Thin sheet panels in a cleanroom air shower need one common stiffener, ten to a machine and 2,000 a year: two cross each 777 × 997 mm nozzle panel, 150 mm above and below its middle, two cross the 788 × 998 mm roof lid, and two stand behind each filter seat. On the nozzle panel, of 1.2 mm sheet, air at 400 Pa loads a strip 324 mm high per stiffener, which must pass a wall opening 724 mm wide with the panel, project no more than 25 mm and fit the 130 mm between nozzle rows. At the filter seat it backs an upright gasket run 15 mm wide and 605 mm long, centred 295 mm from the seat's middle, beside an air opening that ends at 285 mm; panels are wiped with alcohol.

One section has to suit three kinds of sheet, so I chose a plain Z, laser cut and folded from 1.2 mm galvanised DX51D. It is 16 mm high with two 16 mm flanges. They are alike, so either one can be spot welded to the panel.

At 700 mm long it passes the 724 mm opening with 12 mm to spare at each end, and it runs 47.5 mm past both ends of the gasket run. The welded flange lies behind that run and stays clear of the air opening.

The nozzle panel loads it with 0.0004 × 324 × 777 = 101 N. Taken over the panel's full width, that gives 101 × 777 / 8 = 9,800 N mm, or 33 MPa on a section modulus of 294 mm³.

A closed hat would hide a hollow against the panel. On nozzle panel and lid, powder coat and a cloth can reach round the open Z; it is coated after welding. Behind the filter seats the powder gun can't reach all round it, so plain DC01 would stay partly bare there and rust. That is why all ten are of galvanised sheet: its zinc guards what the powder misses. Spot welding through zinc takes more current, and the electrodes need dressing more often.

The part in FreeCAD (millimetres):

```python
"""Panel rib. An open section, so that powder and cloth reach all of it on nozzle panel and lid."""

import math

import FreeCAD as App
import Part
from FreeCAD import Vector

T = 1.2  # galvanised DX51D: behind the filter seats powder can't reach all of the rib
RIB_H = 16
RIB_FOOT = 16
RIB_L = 700


def strip(path, t, radii=()):
    """Section of folded sheet. The path runs along one face, with the metal on its left; radii: inside, bend by bend."""
    points = [Vector(x, y, 0) for x, y in path]
    ways = [(b - a).normalize() for a, b in zip(points, points[1:])]
    lefts = [Vector(-w.y, w.x, 0) for w in ways]
    sides = []
    for depth in (0, t):
        edges = []
        here = points[0] + lefts[0] * depth
        for k, (a, b) in enumerate(zip(ways, ways[1:])):
            turn = math.atan2(a.cross(b).z, a.dot(b))
            setback = ((radii[k] if radii else t) + t * (turn > 0)) * math.tan(abs(turn) / 2)
            start = points[k + 1] - a * setback + lefts[k] * depth
            edges.append(Part.LineSegment(here, start).toShape())
            here = points[k + 1] + b * setback + lefts[k + 1] * depth
            chord = here - start
            middle = (start + here) * 0.5 + Vector(chord.y, -chord.x, 0) * (math.tan(turn / 4) / 2)
            edges.append(Part.Arc(start, middle, here).toShape())
        edges.append(Part.LineSegment(here, points[-1] + lefts[-1] * depth).toShape())
        sides.append(edges)
    first = Part.LineSegment(points[0], points[0] + lefts[0] * t).toShape()
    last = Part.LineSegment(points[-1], points[-1] + lefts[-1] * t).toShape()
    return Part.Face(Part.Wire(sides[0] + [last] + sides[1][::-1] + [first]))


section = strip([(-RIB_FOOT, 0), (0, 0), (0, RIB_H - T), (RIB_FOOT - T, RIB_H - T)], T)
section.rotate(Vector(0, 0, 0), Vector(1, 0, 0), 90)
section.translate(Vector(0, RIB_L / 2, 0))
rib = section.extrude(Vector(0, -RIB_L, 0))

result = rib
Part.show(result)
```
